This piece carries 18 tubes at 15,000 rpm in a centrifuge chamber 240 mm across; 1,000 are needed a year. Heights are from the base of the spindle's cone, which is 22 mm across, 30° included, 12.6 mm tall, top chamfered. Each tube, 16.8 x 57 mm with a 22 mm cone and 18.6 mm cap, pulls 1.8 kN. Its standard hole is 17.2 to 17.5 mm; its tip runs at 88 mm radius or more, and 10 mm stands proud. An M10 screw bears on a 20 mm disc spring at 16.5 mm. A post with an M27 x 1 stud, 6 mm long, seats at 28 mm. The lid centres on a 45° cone, 166 mm across at 49 mm, seals on a 167.8 mm cylinder at 46.6 mm, and its edge hangs to 44.2 mm. Stress may reach 40 % of yield. It is washed and steamed at 121 °C.

A free aluminium ring at 109 mm radius already carries 82 MPa at this speed, and tubes and bores add to it. That calls for 7075-T6. Cut from solid, the blank would weigh 5.2 kg for a 2 kg part, so at 1,000 a year it is forged, then heat treated, machined and hard anodised.

The bores lean at 45° from mouths at 70 mm radius, which puts the tips at 100 mm and leaves 2 mm between round caps. Each is 17.3 mm for 23 mm, past the tube's shoulder, then takes the tube's own cone, which bears on 138 mm² at 9.2 MPa. At 43 mm deep it leaves 14 mm of a 57 mm tube proud.

The skirt runs parallel to the bores with 2.8 mm of wall. A web at least 12 mm thick ties it to the drive seat, above a hollow underside that saves mass. A 1.5 mm land under the web is there for balancing cuts.

CAD program (build123d, mm):

```python
"""Rotor body. z = 0 is its foot, 1 mm below the base of the spindle's cone, so each z here is 1 mm more than the brief's height."""

from math import cos, radians, sin, sqrt, tan
from build123d import *

BREAK = 0.5
FIT_PLAY = 0.2
TIP_R, CONE_ANGLE = 3, 15.5
PLACES, TILT, MOUTH_R, MOUTH_Z = 18, 45, 70, 37
BORE_D, LEAD_IN = 17.3, 0.6  # standard rotor hole for 5 mL tubes
BORE_DEPTH = 43
CRADLE_D, BORE_POINT = 15.5, 140  # the bore keeps its size past the tube's shoulder; the drill's point leads into the cone that carries the tube
BOTTOM_R = 4  # the bore has the tube's cone, and ends round its tip in the smallest ball that reaches so deep
BODY_R, EDGE_ROUND, WAIST_R, WAIST_ROUND = 109, 10, 86, 12
STEP_Z, RIM_Z, RIM_R, RIM_IN_R, LEDGE_Z = 45, 50, 84, 81.5, 46.5
BOWL_R, FLOOR_Z, BOWL_ROUND = 62, 24.5, 4
RAMP_H, RAMP_W, SEAT_W = 1.2, 0.3, 0.6  # on the spigot: a 14 degree ramp for the O-ring, and the 45 degree seat that centres the lid
CATCH_DEPTH, CATCH_H = 1, 2  # groove under the rim that holds a leak at speed
FOOT_R, FOOT_ROUND, WEB_Z, WEB_ROUND = 89, 4, 12.5, 10  # hollow underside
BALANCE_R, BALANCE_STOCK = 58, 1.5  # land for balancing cuts, under the web from this radius out
NOSE_D, NOSE_Z, NOSE_BLEND = 40, 1, 8
DRIVE_D, DRIVE_ANGLE, DRIVE_TOP = 22, 15, 14  # seat for the centrifuge's 30 degree drive cone, which lets go by itself
SHOULDER_Z, SHANK_HOLE = 17.5, 11
MOUND_D, MOUND_Z, ROOT_ROUND = 31, 29, 4
HUB_BORE = 22
STUD_D, STUD_PITCH, STUD_END = 27, 1, 23  # the lathe can't thread a post inside the bowl, so it is screwed into the mound at 30 N m, which keeps it seated as the mound grows at speed
SPIGOT_R = RIM_R - FIT_PLAY / 2
RAMP_TOP = (SPIGOT_R - RAMP_W, RIM_Z - SEAT_W)
SEAT = SPIGOT_R - RAMP_W - SEAT_W + RIM_Z  # r + z on the lid's seat
POCKET_D = STUD_D - STUD_PITCH
STUD_LEAD, TAPPED_TO, RUN_OUT = 0.7 * STUD_PITCH, STUD_END - STUD_PITCH / 2, STUD_END - 2 * STUD_PITCH
SKIRT = BODY_R + EDGE_ROUND * sqrt(2)  # r + z on the skirt, which runs parallel to the tubes
FACE = MOUTH_R - MOUTH_Z  # r - z on the face that the bores open in
CATCH_GROOVE = (RIM_IN_R + CATCH_DEPTH, LEDGE_Z, LEDGE_Z + CATCH_H)
BALANCE_Z = WEB_Z - BALANCE_STOCK
BODY = [
    (DRIVE_D / 2, NOSE_Z, BREAK), (NOSE_D / 2, NOSE_Z, 2 * BREAK), (NOSE_D / 2, WEB_Z, NOSE_BLEND),  # nose
    (BALANCE_R - 2 * BALANCE_STOCK, WEB_Z, FOOT_ROUND), (BALANCE_R, BALANCE_Z, FOOT_ROUND), (FOOT_R - BALANCE_Z, BALANCE_Z, WEB_ROUND), (FOOT_R, 0, FOOT_ROUND),  # underside
    (SKIRT, 0, EDGE_ROUND), (WAIST_R, SKIRT - WAIST_R, WAIST_ROUND), (WAIST_R, STEP_Z, BREAK),  # skirt
    (SPIGOT_R, STEP_Z), (SPIGOT_R, RAMP_TOP[1] - RAMP_H), RAMP_TOP, (SEAT - RIM_Z, RIM_Z), (RIM_IN_R, RIM_Z, BREAK), (RIM_IN_R, LEDGE_Z),  # rim
    (FACE + LEDGE_Z, LEDGE_Z), (BOWL_R, BOWL_R - FACE), (BOWL_R, FLOOR_Z, BOWL_ROUND),  # bowl
    (MOUND_D / 2, FLOOR_Z, ROOT_ROUND), (MOUND_D / 2, MOUND_Z, BREAK / 2), (POCKET_D / 2 + STUD_LEAD, MOUND_Z), (POCKET_D / 2, MOUND_Z - STUD_LEAD),  # mound
    (POCKET_D / 2, RUN_OUT, 2 * BREAK), (HUB_BORE / 2, RUN_OUT - 2 * BREAK), (HUB_BORE / 2, SHOULDER_Z, 1.6 * BREAK), (SHANK_HOLE / 2, SHOULDER_Z), (SHANK_HOLE / 2, DRIVE_TOP),  # screw's pocket
    (DRIVE_D / 2 - (DRIVE_TOP - NOSE_Z) * tan(radians(DRIVE_ANGLE)), DRIVE_TOP, 1.6 * BREAK),  # drive cone
]
MOUTH = Pos(MOUTH_R, 0, MOUTH_Z) * Rot(0, -TILT, 0)  # the first bore's mouth, z out along its axis
MOUTHS = [Rot(0, 0, k * 360 / PLACES) * MOUTH for k in range(PLACES)]


def half_section(corners):
    with BuildSketch(Plane.XZ) as sketch:
        Polygon(*[corner[:2] for corner in corners], align=None)
        for r, z, radius in (corner for corner in corners if len(corner) == 3):
            fillet(sketch.vertices().sort_by_distance((r, z))[0], radius)
    return sketch.sketch


def groove(open_r, floor_r, z0, z1):
    return half_section([(open_r, z0), (floor_r, z0), (floor_r, z1), (open_r, z1)])


def cone_height(r, tip_r=TIP_R):
    """How far above its round tip a tube's cone has the radius r."""
    a = radians(CONE_ANGLE)
    return tip_r + (r * cos(a) - tip_r) / sin(a)


CRADLE_Z = cone_height(CRADLE_D / 2) - BORE_DEPTH
BORED_TO = CRADLE_Z + (BORE_D - CRADLE_D) / 2 / tan(radians(BORE_POINT / 2))

r, tip = BORE_D / 2, -BORE_DEPTH
with BuildSketch(Plane.XZ) as section:  # of a tube's bore
    with BuildLine():
        TangentArc((0, tip), (BOTTOM_R, tip + BOTTOM_R), tangent=(1, 0))
        Polyline((BOTTOM_R, tip + BOTTOM_R), (BOTTOM_R, tip + cone_height(BOTTOM_R)), (CRADLE_D / 2, CRADLE_Z), (r, BORED_TO),
                 (r, -LEAD_IN), (r + 2 * LEAD_IN, LEAD_IN), (0, LEAD_IN), (0, tip))
    make_face()
with BuildPart() as body:
    revolve(half_section(BODY), Axis.Z)
    revolve(groove(0, STUD_D / 2, TAPPED_TO, MOUND_Z), Axis.Z, mode=Mode.SUBTRACT)  # M27 x 1
    revolve(groove(BOWL_R, *CATCH_GROOVE), Axis.Z, mode=Mode.SUBTRACT)
    bore = revolve(section.sketch, Axis.Z, mode=Mode.PRIVATE)
    with Locations(*MOUTHS):
        add(bore, mode=Mode.SUBTRACT)

result = body.part
```
